Between a gearmotor and a rubber tyre in a small robot's foot sits this hub. Distances are along the shaft from the gearbox's face.

- Shaft: 6 mm, ending at 22 mm, with a flat 2.5 mm from the axis starting at 6.5 mm.
- In the way: a 12 mm bush up to 6 mm; a mounting plate up to 3 mm, which runs on behind the tyre; and the plate's screw heads up to 4.7 mm, within a 51 mm circle.
- Tyre: solid rubber, 58 mm bore, 70 mm outside, 12 mm wide, glued on. Keep it as close to the gearbox as you can, since the bush carries the wheel's load.
- The wheel must come off with a hex key from below, past the tyre's edge.
- Load: about 28 N on the tyre, which slips at 0.7 N m.
- Indoors; 1,000 a year.

To spare the gearbox's bush, the tyre has to run close to the motor. The rim therefore starts 5 mm from the gearbox's face, which leaves 2 mm between the turning tyre and the plate, and ends at 17 mm. Its inner face is dished 2 mm deep over 52 mm, so the web clears the bush by 1 mm. The tyre's middle then stands 11 mm out, and 28 N puts 0.3 N m on the bush.

The hub is round throughout, so it is turned from 6061 bar, with a reamed 6 mm bore and a plain 58 mm rim for the glue.

A boss of 20 mm diameter runs out to 23.5 mm. It carries an M4 set screw at 19.5 mm, beyond the tyre's edge, where a key reaches it. The screw bears on the shaft's flat and has only to hold the 0.7 N m at which the tyre slips.

CAD program (FreeCAD, mm):

```python
"""Wheel hub. Dished over the gearbox's bush, so that the tyre runs close to it; the set screw stands in a boss outside the tyre."""

import FreeCAD as App
import Part
from FreeCAD import Vector

HUB_Z, HUB_RIM, HUB_BOSS, SET_SCREW_Z = (5, 17), 58, (20, 23.5), 19.5  # from the gearmotor's face; the boss's diameter and end


def turned(profile):
    """A body of revolution about the Z axis, from corners (r, z)."""
    points = [Vector(r, 0, z) for r, z in profile]
    face = Part.Face(Part.makePolygon(points + points[:1]))
    return face.revolve(Vector(0, 0, 0), Vector(0, 0, 1), 360)


LEAD_IN = 0.5
HUB_BORE = 6
HUB_DISH = (52, 2)

(z0, z1), r, c, (boss_d, end) = HUB_Z, HUB_RIM / 2, LEAD_IN, HUB_BOSS
dish, floor = HUB_DISH[0] / 2, z0 + HUB_DISH[1]
piece = turned([(HUB_BORE / 2, end), (boss_d / 2, end), (boss_d / 2, z1), (r - c, z1), (r, z1 - c), (r, z0 + c), (r - c, z0), (dish, z0), (dish, floor), (HUB_BORE / 2, floor)])
piece = piece.cut(Part.makeCylinder(4 / 2, boss_d, Vector(0, 0, SET_SCREW_Z), Vector(0, 1, 0)))

result = piece
Part.show(result)
```
